Needed: the housing over a servo motor's brake, which also carries the encoder. z runs rearward from its front face; x right and y up from the shaft's axis.

1. Front: centres on a 119 mm spigot, 5.5 long, with an O-ring. M5 threads wait on a 137 circle at 30° and every 90°.
2. Bolt heads, 9.2 wide and 6.2 high with washers, stand on the same circle at 60° and every 90°.
3. Brake inside: 106 mm across to z = 22.5; screw heads on a 94 circle reach z = 24.7. An 18 mm coupling passes out behind.
4. Encoder on a face at z = 34: 30 mm pilot, two M3 on a 56 circle at 0 and 180°. Its hood, 74 mm square with a 26 mm wide tab up to y = 47.5, takes M3 at 60 x 60.
5. Brake receptacle on top, at x = 29, y = 72.5, z = 13: M2.5 at 18 x 18, back 13 mm wide.
6. Free path for M8 screws at 45° on a 145 circle.
7. IP67. 8,000 a year.

This is a deep lid with a boss on one side, which suits die casting in A380; a side core opens the boss. Register and encoder pilot are turned afterwards.

The register is 119 and 6.5 deep, with a lead-in for the O-ring. The rear wall is 3.5 thick from z = 25.5, so the brake's screw heads clear it by 0.8. In the middle a raised pad carries the encoder at z = 34. It is hollowed 67 wide, so its wall is 3.5 as well. Two bosses inside give the encoder's M3 screws their thread.

Outside, the cross has notches for the M8 screws, and its horns are cored. Three of the bolt heads sit in open pockets 8 deep. The fourth lies under the receptacle's boss, in a closed pocket 10 wide and 6.7 deep, 0.5 above the head. The side core narrows below the receptacle to pass behind that pocket, and lets the two brake leads through.

The model, in CadQuery:

```python
"""Brake cover."""

import cadquery as cq
from math import cos, radians, sin, sqrt, tan

STOCK = 0.6  # on cast faces that are machined
DRAFT, CORE_DRAFT = 1, 3
LEAD = 0.5  # lead-in chamfers
PITCH = {2.5: 0.45, 3: 0.5}
CLEARANCE = {5: 5.5}
FLANGE = 130
BODY, ARM, NOTCH_R, HORN_R = 128, 84, 9, 1.5
REAR_AT = 82.5
COVER_AT = 108.5
COVER_END = 137.5
ENCODER_AT = 142.5
REAR_L = COVER_AT - REAR_AT
COVER_L = COVER_END - COVER_AT
GROOVE_FIRST = 8.8
TIE_PCD, TIE_ANGLE, MID_ANGLE = 137, 30, 60  # front and rear bolts; the bolts between them
HEAD_POCKET_D, HEAD_POCKET_DEPTH = 10, 8
HEAD_ROOM = 6.7  # over the bolt under the brake receptacle
REGISTER_D = 119
SPIGOT_L = 5.5
HORN_WALL = 2.2
HORN_LAND = 1.3
HORN_RIB = 5
HORN_BOSS_D = 9.6
HORN_POCKET_R = 1.7
HORN_DRAFT = 2
BOSS_D = 9
BRAKE_X, BRAKE_PLUG_AT, BRAKE_BOSS_Y = 29, 121.5, 72.5
ENCODER_BOSS_Y = 47.5
SMALL_BOSS = 26
SMALL_HOLES = 18
SMALL_BACK_L = 6
SMALL_BORE = 14
SMALL_THREAD = 5.2
COVER_WALL, COVER_RECESS_D = 3.5, 67
BASE_PILOT_D = 30
BASE_SCREW_PCD = 56
ENCODER_THREAD = 5.5
ENCODER_FOOT = 74
ENCODER_FOOT_R = 6
ENCODER_SCREWS = 60


def polar(r, angle):
    return r * cos(radians(angle)), r * sin(radians(angle))


def circle_of(pcd, count, start):
    return [polar(pcd / 2, start + k * 360 / count) for k in range(count)]


def corners(across, along=None):
    return [(i * across / 2, j * (along or across) / 2) for i, j in ((1, 1), (-1, 1), (-1, -1), (1, -1))]


def slope(height, angle=CORE_DRAFT):
    return height * tan(radians(angle))


def level(z):
    return cq.Workplane("XY", origin=(0, 0, z))


def roof(x, y, z):
    """A workplane that looks up (+y), with its origin at that point."""
    return cq.Workplane(cq.Plane((x, y, z), (1, 0, 0), (0, 1, 0)))


def rounded_rect(width, height, radius, places=((0, 0),)):
    return cq.Sketch().push(places).rect(width, height).reset().vertices().fillet(radius)


def turned(*points):
    """A round piece from the (r, z) corners of half its section; a third number rounds that corner."""
    section = cq.Sketch().polygon([p[:2] for p in (*points, points[0])])
    for r, z, radius in (p for p in points if len(p) == 3):
        section = section.reset().vertices(cq.selectors.NearestToPointSelector((r, z, 0))).fillet(radius)
    return cq.Workplane("XZ").placeSketch(section).revolve(360, (0, 0, 0), (0, 1, 0))


def body_section(inset):
    """The housing's cross: a square whose corners are notched for the mounting bolts."""
    across, arm = BODY - 2 * inset, ARM - 2 * inset
    return (
        cq.Sketch()
        .rect(across, arm)
        .rect(arm, across)
        .clean()
        .vertices(">X or <X or >Y or <Y")
        .fillet(HORN_R)
        .reset()
        .vertices(cq.selectors.BoxSelector((-ARM / 2, -ARM / 2, -1), (ARM / 2, ARM / 2, 1)))
        .fillet(NOTCH_R + inset)
    )


def horn_pockets(z, bolts, inset, r):
    """Faces of the pockets that hollow the horns outside the seal; a boss and a rib stay at the bolts with these angles."""
    across, arm = BODY - 2 * (HORN_WALL + inset), ARM - 2 * (HORN_WALL + inset)
    pockets = (
        cq.Sketch()
        .rect(across, arm)
        .rect(arm, across)
        .circle(REGISTER_D / 2 + HORN_LAND, mode="s")
        .push([place for angle in bolts for place in circle_of(TIE_PCD, 4, angle)])
        .circle(HORN_BOSS_D / 2, mode="s")
        .reset()
    )
    for angle in (0, *bolts):
        for turn in (angle, angle + 90):
            pockets = pockets.rect(2 * BODY, HORN_RIB if angle else 2 * GROOVE_FIRST, angle=turn, mode="s")
    return [
        cq.Face.makeFromWires(outline).moved(cq.Location((0, 0, z)))
        for face in pockets.clean()
        if face.Area() > 7 * r * r
        for core in face.outerWire().offset2D(-r)
        for outline in core.offset2D(r)
    ]


def encoder_outline():
    """The foot of the encoder cover, with the tab under its connector."""
    return (
        cq.Sketch()
        .rect(ENCODER_FOOT, ENCODER_FOOT)
        .push([(0, ENCODER_BOSS_Y / 2)])
        .rect(SMALL_BOSS, ENCODER_BOSS_Y)
        .reset()
        .clean()
        .vertices(">Y")
        .fillet(2)
        .reset()
        .vertices(">X or <X")
        .fillet(ENCODER_FOOT_R)
    )


def drill_depth(d, thread):
    return thread + 2 * PITCH[d]


def tapped(d, thread):
    """A blind tapped hole that runs down from z = 0, with its tap drill and point."""
    core, deep = (d - PITCH[d]) / 2, drill_depth(d, thread)
    return turned((0, 0), (d / 2, 0), (d / 2, -thread), (core, -thread), (core, -deep), (0, -deep - slope(core, 31))).val()


COVER_PAD = ENCODER_AT - COVER_AT


def brake_boss_core():
    """The side core under the brake receptacle; below the receptacle's back it narrows, to pass behind a bolt's head."""
    across, plug = SMALL_BORE + 1.4, BRAKE_PLUG_AT - COVER_AT
    front = (
        roof(BRAKE_X, BRAKE_BOSS_Y + 2, plug)
        .placeSketch(rounded_rect(across, across, 3))
        .extrude(-SMALL_BACK_L - 2.3, taper=HORN_DRAFT)
    )
    back = (
        roof(BRAKE_X, BRAKE_BOSS_Y - SMALL_BACK_L, plug + 1.4)
        .placeSketch(rounded_rect(across - 0.8, across - 3.6, 2.5))
        .extrude(2 - SMALL_BOSS, taper=HORN_DRAFT)
    )
    return front.union(back)


def brake_cover_casting():
    ceiling, pilot, room = COVER_L - COVER_WALL, BASE_PILOT_D / 2 - STOCK, REGISTER_D / 2 - STOCK
    inset = slope(REAR_L, DRAFT)
    body = level(-STOCK).placeSketch(body_section(inset)).extrude(COVER_L + STOCK, taper=DRAFT)
    brake_boss = (
        level(-STOCK)
        .placeSketch(rounded_rect(SMALL_BOSS, SMALL_BOSS, 1, [(BRAKE_X, BRAKE_BOSS_Y + 1.5 * STOCK - SMALL_BOSS / 2)]))
        .extrude(SMALL_BOSS + STOCK, taper=DRAFT)
    )
    pad = level(COVER_L).placeSketch(encoder_outline()).extrude(COVER_PAD + STOCK - COVER_L, taper=DRAFT)
    hollow = turned(
        (0, -STOCK),
        (room + 0.2, -STOCK),
        (room - 0.5, ceiling, 1),
        (COVER_RECESS_D / 2, ceiling),
        (COVER_RECESS_D / 2 - 1, COVER_PAD - COVER_WALL, 1),
        (pilot + 0.1, COVER_PAD - COVER_WALL),
        (pilot - 0.1, COVER_PAD + STOCK),
        (0, COVER_PAD + STOCK),
    )
    screw_bosses = (
        level(COVER_PAD - 1)
        .placeSketch(rounded_rect(BOSS_D + 3, BOSS_D, 2, circle_of(BASE_SCREW_PCD + 3, 2, 0)))
        .extrude(ceiling - COVER_PAD + 1, taper=CORE_DRAFT)
    )
    casting = body.union(brake_boss).union(pad).cut(hollow).union(screw_bosses)
    for pocket in horn_pockets(-STOCK, [TIE_ANGLE], inset, HORN_POCKET_R + 0.5):
        under_boss = pocket.Center().x > 0 and pocket.Center().y > ARM / 2
        depth = HEAD_ROOM if under_boss else ceiling - 5
        casting = casting.cut(cq.Solid.extrudeLinear(pocket, cq.Vector(0, 0, depth), HORN_DRAFT))
    return casting


COVER_REGISTER = [(REGISTER_D / 2 + 0.4, 0), (REGISTER_D / 2, 1), (REGISTER_D / 2, SPIGOT_L + 1)]
COVER_PILOT = [(BASE_PILOT_D / 2 + LEAD, COVER_PAD), (BASE_PILOT_D / 2, COVER_PAD - LEAD)]

plug = BRAKE_PLUG_AT - COVER_AT
cover = brake_cover_casting().cut(brake_boss_core())
cover = cover.intersect(
    turned(*COVER_REGISTER[::-1], (FLANGE, 0), (FLANGE, COVER_PAD), *COVER_PILOT, (BASE_PILOT_D / 2, SPIGOT_L + 1))
)
cover = cover.cut(level(0).pushPoints(circle_of(TIE_PCD, 4, TIE_ANGLE)).circle(CLEARANCE[5] / 2).extrude(COVER_PAD))

# pockets over the heads of the rear bracket's bolts; the one under the boss is closed
cover = cover.cut(level(0).pushPoints([polar(TIE_PCD / 2, MID_ANGLE)]).circle(HEAD_POCKET_D / 2).extrude(HEAD_ROOM))
pocket_places = []
for k in (1, 2, 3):
    x, y = polar(TIE_PCD / 2, MID_ANGLE + 90 * k)
    dx, dy = polar(HEAD_POCKET_D * sqrt(0.5), 45 + 90 * k)
    pocket_places.append((x + dx, y + dy))
cover = cover.cut(
    level(0)
    .placeSketch(rounded_rect(2 * HEAD_POCKET_D, 2 * HEAD_POCKET_D, HEAD_POCKET_D / 2, pocket_places))
    .extrude(HEAD_POCKET_DEPTH)
)

encoder_hole = tapped(3, ENCODER_THREAD)
cover = cover.cut(
    level(COVER_PAD)
    .pushPoints(corners(ENCODER_SCREWS) + circle_of(BASE_SCREW_PCD, 2, 0))
    .eachpoint(lambda loc: encoder_hole.moved(loc), True)
)

brake_face = roof(BRAKE_X, BRAKE_BOSS_Y, plug)
cover = cover.cut(brake_face.rect(SMALL_BOSS + 2, SMALL_BOSS + 2).extrude(2))
brake_hole = tapped(2.5, SMALL_THREAD)
cover = cover.cut(
    roof(BRAKE_X, BRAKE_BOSS_Y, plug)
    .pushPoints(corners(SMALL_HOLES))
    .eachpoint(lambda loc: brake_hole.moved(loc), True)
)

result = cover
```
